Please design the inboard support for the rear pivot of a 4500 kg welding positioner. Each side of the machine has one, with a second support outboard of the arm.

Take the pin's axis as datum, x forward and z up. The pin is 60 mm. The steel base's top lies at z = −80. The worst load on this support is about 130 kN, rearward and 20 degrees up.

It also holds four M18 inductive switches that watch the arm and the rocker. They sit parallel to the pin at radius 140, at 3.5, 58.5, 99 and 195 degrees from forward, counted upward. Each must adjust 10 mm either way along its arc and is clamped by two nuts, 24 across flats. Only one side gets switches, but I want one part number.

The rocker's lugs sweep past, so stay within 240 mm of the axis. Indoors, dusty. 40 a year.

One flat plate can carry the pin and the switches. I use 25 mm S355, laser cut and welded to the base. The pin puts 130,000 / (60 × 25) = 87 N/mm² on the bore.

The foot is 380 mm long. The load's level part, 122 kN, acts 80 mm above it, so bending there is 9.8 kN m on 25 × 380² / 6 = 602,000 mm³, or 16 N/mm²; the upward pull adds 5. The foot's corners reach 206 mm from the axis, inside the 240 limit.

Above the foot the outline is a 175 mm radius about the pin. That leaves 25 mm of metal outside the switches, enough for their nuts to seat. Each switch has a slot of 38.5 × 18.5 mm, set square to its radius: an M18 body plus 10 mm of travel each way.

The slots are cut with the outline. The pin hole is bored only after welding, in line with the outboard support, because welding would pull a finished hole out of line. It has a 1 mm lead-in at both ends.

CAD program (build123d, mm):

```python
"""Inner bracket, drawn flat: the pin's axis is the origin, x points forward, y is the brief's z (up), and z runs through the plate."""

from math import acos, atan2, cos, degrees, dist, radians, sin
from build123d import *

def polar(radius, angle, centre=(0, 0)):
    return centre[0] + radius * cos(radians(angle)), centre[1] + radius * sin(radians(angle))


REAR = (-1280, 360)  # arm and rocker turn about the same pins
ARM_ANGLE = 7.5
LIFT_RANGE = 47
TILT_RANGE = 90
PLATE = 25
PIN = 60
LEAD_IN = 1
NOTCH_W, NOTCH_TO, NOTCH_H, NOTCH_R = 10.5, 37.5, 13, 3.5  # of a notch for a pin's peg; this bracket has none
PAD_T = 40
BEAM_H = 240
BASE_TOP = PAD_T + BEAM_H
SENSOR_R = 140
BRACKET_R = 175
SENSOR_SLOT = (38.5, 18.5)  # each switch is set 10 either way, and clamped between two nuts
ROCKER_FLAG_ANGLE = 193
FLAG_LEAD, LEVEL_LEAD = 4, 2  # a flag covers its switch in the last degree of an end, and in the last three before the rocker's rests
SENSOR_ANGLES = (  # arm down, arm up, rocker level, rocker upright
    ARM_ANGLE - FLAG_LEAD, ARM_ANGLE + LIFT_RANGE + FLAG_LEAD, ROCKER_FLAG_ANGLE + LEVEL_LEAD, ROCKER_FLAG_ANGLE - TILT_RANGE - FLAG_LEAD,
)


def belt(*discs):
    """The outline that runs anticlockwise round discs (x, y, r): r = 0 is a sharp corner, r < 0 a hollow one."""
    ways = [degrees(atan2(b[1] - a[1], b[0] - a[0]) - acos((a[2] - b[2]) / dist(a[:2], b[:2]))) for a, b in zip(discs, discs[1:] + discs[:1])]
    with BuildSketch() as outline:
        with BuildLine():
            for k, (x, y, r) in enumerate(discs):
                come, go, after = ways[k - 1], ways[k], discs[(k + 1) % len(discs)]
                if r:
                    sweep = (go - come) % 360 - 360 * (r < 0)
                    ThreePointArc(*(polar(r, come + f * sweep, (x, y)) for f in (0, 0.5, 1)))
                Line(polar(r, go, (x, y)), polar(after[2], go, after[:2]))
        make_face()
    return outline.sketch


def plate(outline, thickness, holes=(), bores=(), notches=()):
    """A flat piece on z = 0. Holes and bores are (place, diameter); bores are machined, with a lead-in at each end. Notches are the bores that take a pin's peg, from either face."""
    with BuildPart() as piece:
        with BuildSketch():
            add(outline)
            for place, d in (*holes, *bores):
                with Locations(place):
                    Circle(d / 2, mode=Mode.SUBTRACT)
        extrude(amount=thickness)
        if mouths := [e for e in piece.edges().filter_by(GeomType.CIRCLE) if any(abs(e.radius - d / 2) < 0.01 and dist(tuple(e.arc_center)[:2], at) < 0.01 for at, d in bores)]:
            chamfer(mouths, LEAD_IN)
        for place in notches:
            with BuildSketch(Plane.XY, Plane.XY.offset(thickness)):
                with Locations(place):
                    RectangleRounded(NOTCH_TO, NOTCH_W, NOTCH_R, align=(Align.MIN, Align.CENTER))
            extrude(amount=NOTCH_H, both=True, mode=Mode.SUBTRACT)
    return piece.part


PIN_BORE = [((0, 0), PIN)]
SENSOR_HOLES = [polar(SENSOR_R, a) for a in SENSOR_ANGLES]

drop = BASE_TOP - REAR[1]
with BuildSketch() as outline:
    add(belt((-BRACKET_R - 15, drop, 0), (BRACKET_R + 15, drop, 0), (0, 0, BRACKET_R)))
    for at, angle in zip(SENSOR_HOLES, SENSOR_ANGLES):
        with Locations(at):
            SlotOverall(*SENSOR_SLOT, rotation=angle + 90, mode=Mode.SUBTRACT)

result = plate(outline.sketch, PLATE, bores=PIN_BORE)
```
